We need the plate that closes the front of an urn's control hood. Positions are from the centre line and the deck under the hood. The hood is 190 mm wide, and a projecting roof lies at 131 mm. The plate rests on the hood's front flanges and is held by M4 screws at (±85, 93).

These must show through it: two switch bezels, 21 wide and 36 high, at (±65, 104); one 36 wide and 21 high at (0, 111); a lamp, 33 × 13, at (0, 93); and a control shaft at (65, 55) with a nut 15 mm across its corners and a wider knob that pulls off. A thin printed film will be glued over the front. Staff wipe it daily, and service staff take it off to set the brew time. 1,500 a year.

The film needs a smooth, flat face, so the cover is a plain sheet without bends. Stainless 304, 0.91 mm thick, stands daily wiping. It is laser cut, and polishing breaks the edges that hands meet.

At 190 × 130.4 mm it fills the front and leaves 0.3 mm above the deck and under the roof. The side windows are 22 × 37 mm, half a millimetre clear of each bezel. The middle switch and the lamp are only 1 mm apart, too little for a strip of metal, so they share one window of 38 × 36.5 mm. A 17 mm hole passes the shaft's nut.

Two 4.5 mm holes take the screws. With those out and the knob pulled off, the whole plate comes away.

CAD program (FreeCAD, mm):

```python
"""Front cover. Drawn lying, inner face down."""

import FreeCAD as App
import Part
from FreeCAD import Vector

THIN = 0.91
SCREW_HOLE = 4.5
HOOD_X, HOOD_H = 95, 131
SWITCHES = [(-65, 104, 0), (0, 111, 90), (65, 104, 0)]  # power, batch, start
KNOB = (65, 55)
COVER_SCREWS = [(-85, 93), (85, 93)]
COVER_WINDOWS = [(x, z, 22, 37) for x, z, turn in SWITCHES if not turn] + [(0, 104, 38, 36.5)]

cover = Part.makeBox(2 * HOOD_X, HOOD_H - 0.6, THIN, Vector(-HOOD_X, 0.3, 0))

cutters = [Part.makeCylinder(8.5, THIN, Vector(*KNOB, 0))]
for x, z in COVER_SCREWS:
    cutters.append(Part.makeCylinder(SCREW_HOLE / 2, THIN, Vector(x, z, 0)))

for x, z, width, high in COVER_WINDOWS:
    window = Part.makeBox(width, high, THIN, Vector(x - width / 2, z - high / 2, 0))
    upright = [e for e in window.Edges if abs(e.tangentAt(e.FirstParameter).z) > 0.9]
    cutters.append(window.makeFillet(1, upright))

result = cover.cut(cutters)
Part.show(result)
```
